We need the fixed tube that leads the cables up through the robot's turning base joint and keeps the joint's oil away from them. Heights count from the floor of its seat in the base.

- Seat: bore 115 mm, 24 deep, with a 108 mm opening in its floor. The joint must stay oil-tight here.
- Around the tube turns a hollow gear of 120 mm bore, at up to 1,000 rpm.
- A 115 × 140 × 12 shaft seal, fixed in the turning column, occupies heights 208 to 220. It is pushed on from above and turns ±185° at 20 rpm.
- Two cable bundles, 16 and 22 mm across, pass through and twist. They need 100 mm of clear width inside a plastic rim bushing, 2 mm thick in the bore, which is pressed in at the top.

We build 1,500 a year.

Seat and seal both ask for 115 mm, so the outside is one plain cylinder of 115.08. It is turned from C45 tube, induction-hardened to at least 45 HRC from height 200 up, and ground. On that hardened length the wheel plunges straight in, to Ra 0.2 to 0.8: a pass along the tube would leave a fine thread that carries oil past the seal's lip. The 0.08 mm of interference holds the tube in its seat, and retaining compound seals it there, since pressing can score a path for the oil. The same cylinder, hardened at its top, is the seal's track. The turning gear still clears it by 2.5 mm all round.

The bore is 106 mm. With the bushing's 2 mm on each side, 102 stay free for the cables, and the wall is 4.5 mm.

At 222 mm long, the tube ends 2 mm above the seal. The lower outer end has a 1.5 mm chamfer at 45°, which leads into the press seat. The same chamfer at the top would be too steep for the seal, whose lip comes down edge first: it wants 15 to 25°, and at 45° it can fold or be cut. It would also be too shallow: it would start at 112.08 mm, where a seal for 115 wants about 109.5. So the upper end has a ramp, 2.8 mm deep a side and 6.5 mm long, smooth and free of burrs. That makes 23°, and it starts at 109.48 mm. The ramp reaches down to height 215.5. The seal's lip sits on its lower side, toward the oil, and runs at about 211, on the full cylinder.

The bore has a 2 mm chamfer at the bottom. At the top, where it guides the bushing in, it has only 1 mm: the wall is 4.5, and 2 mm would run into the ramp. A flat rim of 0.7 mm is left between the two.

The part in CadQuery (millimetres):

```python
"""Cable tube."""

import cadquery as cq

TUBE_D = 115
TUBE_BORE = 106
TUBE_L = 222
# From height 200 up: induction-hardened to at least 45 HRC, and plunge-ground to Ra 0.2 to 0.8
CABLE_TUBE, TUBE_LEAD_INS = [(TUBE_D + 0.08, TUBE_L)], (1.5, 2)
TUBE_RAMP, TOP_MOUTH = (2.8, 6.5), 1  # at the upper end: depth and length of the seal's ramp, and the bore's chamfer

r, (rise, run) = CABLE_TUBE[0][0] / 2, TUBE_RAMP
lead, mouth = TUBE_LEAD_INS
profile = [
    (TUBE_BORE / 2 + mouth, 0),
    (r - lead, 0),
    (r, lead),
    (r, TUBE_L - run), (r - rise, TUBE_L), (TUBE_BORE / 2 + TOP_MOUTH, TUBE_L), (TUBE_BORE / 2, TUBE_L - TOP_MOUTH),  # the upper end
    (TUBE_BORE / 2, mouth),
]

result = cq.Workplane("XZ").polyline(profile).close().revolve(360, (0, 0), (0, 1))
```
